- Takes 6 W from a computer module in a sealed mower body to the air outside, keeping the module's face within 35 K of that air.
- Datum: underside of the body's floor, at the middle of a round opening; z up, x forward.
- Module: flat face of 55 × 40 mm at z 8, pressing a 1.5 mm gap pad down to 1.2 mm.
- Opening: 72.8 mm bore, with a recess of 75.6 mm at its foot, 2.7 mm deep, for an O-ring of 72 × 2 mm. Hose-jet tight.
- Four 2.9 mm screws from below at x ±33, y ±38.5. The floor is plastic and must not be bent by the seal.
- Nothing below z −30, where tall grass passes.
- Behind the part a round blade shield hangs from the floor. Its face is at x −53 on the centreline, and it reaches down to z −42.
- The mower's shell and bumper stand round the front and the sides, closed down to z −48 or lower.
- Up to 40 °C, wet clippings, 20,000 a year.

One die casting in A380 can be plug, cooler and cover together. Its 72 mm boss fills the opening and ends at z 6.8, which leaves the pad its 1.2 mm. The O-ring is squeezed sideways between boss and recess, by about a fifth, so the seal doesn't bend the floor. The four screws carry only the part and the push of the pad.

Outside is a plate of 92 × 100 × 3 mm with nine fins 22 mm deep. They end at z −25, above the grass. They run fore and aft, but driving moves little air along them: the bumper closes the front to 23 mm below their tips, and the blade shield stands 9 mm behind the middle fin. The gaps of 8 to 9 mm let clippings fall out.

The boss is hollowed from below to keep its wall near 3 mm, and the fins continue up into it, close under the module. In all that gives about 0.05 m². At 6 W/m²K the rise is 6 / (0.05 × 6) = 20 K, plus 1 to 2 K across the pad. Packed grass would raise it, and so would standing still, when warm air stays between the fins. The 35 K are used up at about 3.6 W/m²K, so both need a test, in the mower with its shell on.

The fins thicken from 1.9 mm at the tip to 3 mm at the plate, which lets them draw.

The part in FreeCAD (millimetres):

```python
"""Heat sink. It closes an opening in the tub's floor: the computer lies on its boss, and its fins stand in the open air under the nose."""

import math
import FreeCAD as App
import Part
from FreeCAD import Vector

STOUT = 3  # the plate, and the boss's wall and roof
SMALL_CLEAR = 3.2


def both(*spots):
    """The spots on the left, then their twins on the right."""
    return [*spots, *((x, -y, *rest) for x, y, *rest in spots if y)]


def slope(angle):
    return math.tan(math.radians(angle))


def rounded(x0, x1, y0, y1, radius, z, grow=0.0):
    """A rounded oblong at height z, anticlockwise, moved outward by grow."""
    r = radius + grow
    centres = [
        (x1 - radius, y0 + radius, -90),
        (x1 - radius, y1 - radius, 0),
        (x0 + radius, y1 - radius, 90),
        (x0 + radius, y0 + radius, 180),
    ]
    arcs = []
    for x, y, start in centres:
        angles = [math.radians(start + turn) for turn in (0, 45, 90)]
        arcs.append([Vector(x + r * math.cos(a), y + r * math.sin(a), z) for a in angles])
    edges = []
    for arc, after in zip(arcs, arcs[1:] + arcs[:1]):
        edges.append(Part.Arc(*arc).toShape())
        edges.append(Part.LineSegment(arc[2], after[0]).toShape())
    return Part.Wire(edges)


def drafted(oblong, root, tip, draft):
    """The outline at height root, narrowing toward height tip."""
    grow = -abs(tip - root) * slope(draft)
    return Part.makeLoft([rounded(*oblong, root), rounded(*oblong, tip, grow)], True, True)


FLOOR = 126
VISION_SEAT = 139
COMPUTER_SIZE = (55, 40, 5)
SINK_BOSS = 72
SINK_HOLES = both((33, 38.5), (-33, 38.5))
SINK_PLATE, SINK_FINS, SINK_PITCH, SINK_HIGH, SINK_FIN = (92, 100), 9, 11, 22, 1.9
THERMAL_PAD = (50, 36, 1.5)
SINK_TOP = VISION_SEAT - COMPUTER_SIZE[2] - 0.8 * THERMAL_PAD[2]

(long, wide), r, top = SINK_PLATE, SINK_BOSS / 2, SINK_TOP - FLOOR


def fin(y):
    oblong = (2 - long / 2, long / 2 - 2, y - SINK_FIN / 2, y + SINK_FIN / 2, 0.9)
    return drafted(oblong, -STOUT - SINK_HIGH, top - 1, -1.5)


plate = drafted((-long / 2, long / 2, -wide / 2, wide / 2, 5), 0, -STOUT, 3)
boss = Part.makeCone(r + 0.25, r + 0.05, top, Vector(0, 0, -1))
rim = Part.makeCone(r + 0.05, r - 0.7, 1, Vector(0, 0, top - 1))
hollow = Part.makeCone(r - STOUT, r - STOUT - 0.5, top + 1, Vector(0, 0, -STOUT - 1))
sink = plate.multiFuse([boss, rim]).removeSplitter().cut(hollow)

# The fins end inside the plate, and go on up into the roof inside the boss
room = Part.makeBox(2 * long, 2 * wide, 49, Vector(-long, -wide, -50))
room = room.fuse(Part.makeCylinder(r - 1, top + 2, Vector(0, 0, -2)))
fins = [fin((k - (SINK_FINS - 1) / 2) * SINK_PITCH).common(room) for k in range(SINK_FINS)]
sink = sink.multiFuse(fins).removeSplitter()

holes = [
    Part.makeCone(SMALL_CLEAR / 2 + (STOUT + 2) * slope(3), SMALL_CLEAR / 2, STOUT + 2, Vector(x, y, -STOUT - 1))
    for x, y in SINK_HOLES
]
sink = sink.cut(Part.makeCompound(holes))

result = sink
Part.show(result)
```
